Two capacitors and an output post of a 1 MHz power stage have to be joined by one conductor for 16 A. Their M4 contact faces lie in one plane: with the origin midway between the capacitors, these are at x ±18, y 0, and the 8 mm post is at x -114, y -78. A conductor of the other pole, 16 mm wide and up to 210 V apart, runs at the same height from (-18, -42) to (-74, -78). The air is that of a ventilated cabinet, and 200 are needed a year.

At 1 MHz the current flows only in the outer 0.07 mm of copper, so surface counts and thickness hardly does. A flat strap, laser cut from 1.52 mm sheet, gives much surface and joins three coplanar faces without a bend.

The part over the capacitors is 24 mm wide. A tail 16 mm wide runs straight from the nearer capacitor to the post, 124 mm away. Its skin has about 35 x 0.066 = 2.3 mm², which would make 0.9 milliohm and 0.24 W at 16 A if the current spread evenly. In a flat strip it crowds toward the edges, which may as much as double both; half a watt is still little for this surface.

The tail stays 9 mm clear of the other pole; at 24 mm wide it would leave only 5 mm. Three 4.5 mm holes take the M4 screws, and silver plating keeps the contact faces good.

CAD program (OpenSCAD, mm):

```openscad
// Rear strap.

$fn = 96;

CLEAR_4 = 4.5;  // ISO 273 medium, M4
T = 1.52;  // thickness of the copper sheet
COLD_AT = [-96, 114];
OUTPUT_POSTS = [[20, 77], [-20, 77]];
BANK_AT = [-2, 248];
BANK_ROWS = [-21, 21];
BANK_PITCH = 36;
STRAP_W = 24;
STRAP_TAIL_W = 16;
STRAP_ENDS = [for (i = [0, 1]) COLD_AT + OUTPUT_POSTS[i] - BANK_AT - [0, BANK_ROWS[i]]];
SIDES = [1, -1];
BLOCKING_CAPS = [for (s = SIDES) [s * BANK_PITCH / 2, 0]];
post = STRAP_ENDS[1];

module slot(from, to, width) {
    hull()
        for (p = [from, to])
            translate(p) circle(d = width);
}

module strap() {
    linear_extrude(T)
        difference() {
            union() {
                slot(BLOCKING_CAPS[0], BLOCKING_CAPS[1], STRAP_W);
                slot(BLOCKING_CAPS[1], post, STRAP_TAIL_W);
            }
            for (p = concat(BLOCKING_CAPS, [post]))
                translate(p) circle(d = CLEAR_4);
        }
}

strap();
```
